This part carries the pivot of a swing-up trailer jack on the side of a trailer's tongue, outdoors; 10,000 are needed a year. From the pivot's centre on the tongue's face, M10 clamp bolts pass in columns at ±72.5 mm, above and below tongues 51, 76 or 102 mm high. A bracket that sweeps a 74 mm radius turns on a flat face 20 mm out, held by four M8 bolts on a 24 mm radius, whose ends reach 18.5 mm behind that face, with a 90 mm washer under their nuts; two 10 mm lock pins, 37 mm above the centre and 37 mm to each side, reach 10 mm behind the face, carry 7.6 kN each and must lock again after a quarter turn, while the wheel's 8 kN acts up to 101 mm in front of the face.

The pivot's nuts need room behind a face that stands off the tongue, so I draw the plate from 5 mm S355 sheet with a raised centre. Its hollow is 15 mm deep, which leaves 1.5 mm between the bolt ends and the tongue, and its flat floor takes the 90 mm washer.

The walls slope by 20° for the draw. A turned rim stiffens the 188 x 152 mm outline; at 14 mm high it stays 6 mm below the pivot face, so the bracket swings over it.

Four 11 mm lock holes on a 74 mm square give both positions. A pin presses on its hole with 7600 / (10 × 5) = 152 MPa, well under yield. Four rows of 10.5 mm holes share the top row and leave 52, 78 and 103 mm between M10 bolts. All holes are pierced after drawing, so that forming doesn't shift them.

The part in FreeCAD (millimetres):

```python
"""Mounting plate."""

import FreeCAD as App
import Part
from FreeCAD import Vector
from math import radians, tan

PLATE_W, PLATE_H, PLATE_CORNER, PLATE_BEND, RIM_H = 188, 152, 12, 4, 14
PLATE_T = 5
PAD_W, PAD_H, PAD_CORNER, PAD_DRAFT = 120, 15, 24, 20
MOUNT_HOLE, MOUNT_X, MOUNT_ROWS = 10.5, 72.5, (56.5, -5.7, -31.1, -56.5)
PIVOT_BOLT_R = 24
BOLT_HOLE = 8.5
PLATE_LOCK_HOLE = 11
LOCK_X = 37


def centred_box(width, depth, height, z):
    return Part.makeBox(width, depth, height, Vector(-width / 2, -depth / 2, z))


def flat_face(shape, z):
    """The level face at height z."""
    for face in shape.Faces:
        box = face.BoundBox
        if abs(box.ZMin - z) < 0.01 and abs(box.ZMax - z) < 0.01:
            return face
    raise ValueError("no level face at z = %g" % z)


def drafted_pad(half, corner, z):
    """Square pad with round corners that narrows upwards from z."""
    narrowing = PAD_H * tan(radians(PAD_DRAFT))
    c = half - corner
    profile = Part.makePolygon([
        Vector(-half, -c, z),
        Vector(half, -c, z),
        Vector(half - narrowing, -c, z + PAD_H),
        Vector(-half + narrowing, -c, z + PAD_H),
        Vector(-half, -c, z),
    ])
    bar = Part.Face(profile).extrude(Vector(0, 2 * c, 0))
    quarter = Part.makeCone(
        corner, corner - narrowing, PAD_H, Vector(c, c, z), Vector(0, 0, 1), 90
    )
    origin, axis = Vector(0, 0, 0), Vector(0, 0, 1)
    parts = [bar.rotated(origin, axis, 90)]
    parts += [quarter.rotated(origin, axis, angle) for angle in (0, 90, 180, 270)]
    return bar.multiFuse(parts).removeSplitter()


def plate_form(inset, height=30):
    """All that lies in front of the plate's back (inset 0) or of its face (inset PLATE_T)."""
    form = centred_box(PLATE_W - 2 * inset, PLATE_H - 2 * inset, height - inset, inset)
    upright = [e for e in form.Edges if e.BoundBox.ZLength > 1]
    form = form.makeFillet(PLATE_CORNER - inset, upright)
    form = form.makeFillet(PLATE_BEND + PLATE_T - inset, flat_face(form, inset).Edges)

    shrink = (PLATE_T - inset) * tan(radians(45 - PAD_DRAFT / 2))
    form = form.cut(drafted_pad(PAD_W / 2 - shrink, PAD_CORNER - shrink, inset))

    floor = flat_face(form, inset)
    inner_wire = min(floor.Wires, key=lambda wire: wire.Length)
    form = form.makeFillet(PLATE_BEND + PLATE_T - inset, inner_wire.Edges)
    return form.makeFillet(PLATE_BEND + inset, flat_face(form, inset + PAD_H).Edges)


def holes(diameter, points):
    return [Part.makeCylinder(diameter / 2, 32, Vector(x, y, -1)) for x, y in points]


MOUNT_HOLES = [(x, y) for x in (-MOUNT_X, MOUNT_X) for y in MOUNT_ROWS]
LOCK_HOLES = [(x, y) for x in (-LOCK_X, LOCK_X) for y in (-LOCK_X, LOCK_X)]
BOLT_HOLES = [(PIVOT_BOLT_R, 0), (0, PIVOT_BOLT_R), (-PIVOT_BOLT_R, 0), (0, -PIVOT_BOLT_R)]

rim_cut = centred_box(2 * PLATE_W, 2 * PLATE_H, 30, RIM_H).cut(
    centred_box(PAD_W + 10, PAD_W + 10, 30, RIM_H)
)

plate = plate_form(0).cut(plate_form(PLATE_T)).cut(rim_cut)
for hole in (
    holes(MOUNT_HOLE, MOUNT_HOLES)
    + holes(PLATE_LOCK_HOLE, LOCK_HOLES)
    + holes(BOLT_HOLE, BOLT_HOLES)
):
    plate = plate.cut(hole)

result = plate.removeSplitter()
Part.show(result)
```
